Litter from a street sweeper falls into three lift-out bins that stand side by side in a hopper. This part is a bin's front, bottom and back; two flat sides close it. Distances are aft of the rear axle and above the road.

- Hopper inside, of stainless steel 304: front wall at -168; a shelf falling from 257 high there to 227 at 81; a step down to a floor at 76; back wall at 393.
- A rim over the hopper's back reaches forward to 373, with its underside 410 high. The bin must lift straight up past it. The rim also covers 19 mm along each side, so the middle bin is lifted out first, and the outer ones are then pushed inward from under it.
- Litter flies in from the front through an opening from 306 to 396 high.
- Three bins share 516 mm of width.
- Each holds 20 kg of wet sand, and one person lifts it: 25 kg at most, all included.
- Wet, salty and scratched by grit. 600 a year.

With 20 kg of sand inside, little is left for the bin itself, so I use aluminium 5052-H32, 1.5 mm thick. It bends well, stands salt and can be welded to the sides. But the hopper is stainless steel: where grit has worn through the coating and the two touch in salt water, the aluminium is eaten away. So 0.5 mm self-adhesive polyethylene film keeps them apart. It covers the whole outside of this part, and is 170 mm wide, so that it also covers the lower edges of the sides. The back needs it too, as it can slide against the hopper's rim; 1 mm of play stays at front, step and rim. Under the floor, the film lifts the bin by 0.5 mm. I ask the sides' designer for the same film on their outer faces: three bins of 171 mm then leave 3 mm of the hopper's width free. Film that grit has worn through must be replaced.

One strip, 167 mm wide and about 1.07 m long, is laser cut and bent four times with a 3 mm inside radius. It follows the hopper's shelf, step and floor with 1.5 mm of room for film and play at front and step, so the deep part uses all the height there is. No seam crosses the bottom.

The front lip ends at 306, level with the lower edge of the opening: higher would block litter, lower would waste volume. The back stands at 371.5, or 372 with its film, and so passes the rim when the bin is lifted.

Off the hopper's floor, 20 kg on the deep part's 288 × 167 mm bends the sheet between the sides with about 38 MPa, far below its yield. The strip weighs about 0.7 kg, and its film 0.09 kg. After welding, the bin is powder coated, and then the film is stuck on.

The model, in OpenSCAD:

```openscad
// Bin floor.

$fn = 96;

DECK_X = [-930, 395];
HOPPER_T = 1.5;
HOPPER_TOP = 410.5;
HOPPER_X = [-170, DECK_X[1]];
HOPPER_LIP = 50;
RIM_BORDER = 22;
HOPPER_LINE = [[HOPPER_X[0], 256], [80, 226], [80, 75], [HOPPER_X[1], 75], [HOPPER_X[1], HOPPER_TOP]];
BIN_W = 170;
BIN_T = 1.5;
BIN_PLAY = 1.5;  // the film on the bin's outside, which isn't drawn, takes 0.5 of it

function unit(v) = v / norm(v);
function left(v) = [-v.y, v.x];

// The arc of one bend at p, from way a to way b. r is the radius to the left, negative for a turn to the right;
// depth is the distance into the metal.
function bend(p, a, b, r, depth) =
    let (
        centre = p + left(a + b) * r / (1 + a * b),
        start = atan2(a.y, a.x),
        turn = atan2(cross(a, b), a * b),
        steps = ceil($fn * abs(turn) / 360)
    )
    [for (i = [0:steps])
        let (way = start + turn * i / steps)
        centre - (r - depth) * [-sin(way), cos(way)]];

// One face of a bent sheet, at a depth into the metal.
function face(points, t, radius, depth) =
    let (
        last = len(points) - 1,
        ways = [for (i = [0:last - 1]) unit(points[i + 1] - points[i])]
    )
    [
        points[0] + left(ways[0]) * depth,
        for (i = [1:last - 1])
            let (r = cross(ways[i - 1], ways[i]) > 0 ? radius + t : -radius)
            each bend(points[i], ways[i - 1], ways[i], r, depth),
        points[last] + left(ways[last - 1]) * depth
    ];

// The section of a bent sheet: points run along one face, and the metal lies to their left.
module folded(points, t, radius) {
    near = face(points, t, radius, 0);
    far = face(points, t, radius, t);
    polygon(concat(near, [for (i = [len(far) - 1:-1:0]) far[i]]));
}

// The outside of a bin from its lip to the top of its back. It stands on the hopper's floor.
function bin_line() =
    let (
        start = HOPPER_LINE[0],
        step = HOPPER_LINE[1],
        bottom = HOPPER_LINE[2].y + HOPPER_T,
        top = HOPPER_LINE[4].y,
        off = HOPPER_T + BIN_PLAY,
        back = HOPPER_LINE[3].x - RIM_BORDER - BIN_PLAY
    )
    [
        [start.x + off, start.y + HOPPER_LIP],
        [start.x + off, start.y + off],
        [step.x + off, step.y + off],
        [step.x + off, bottom],
        [back, bottom],
        [back, top - BIN_PLAY]
    ];

rotate([90, 0, 0])
    linear_extrude(height = BIN_W - 2 * BIN_T, center = true)
        folded(bin_line(), BIN_T, 3);
```
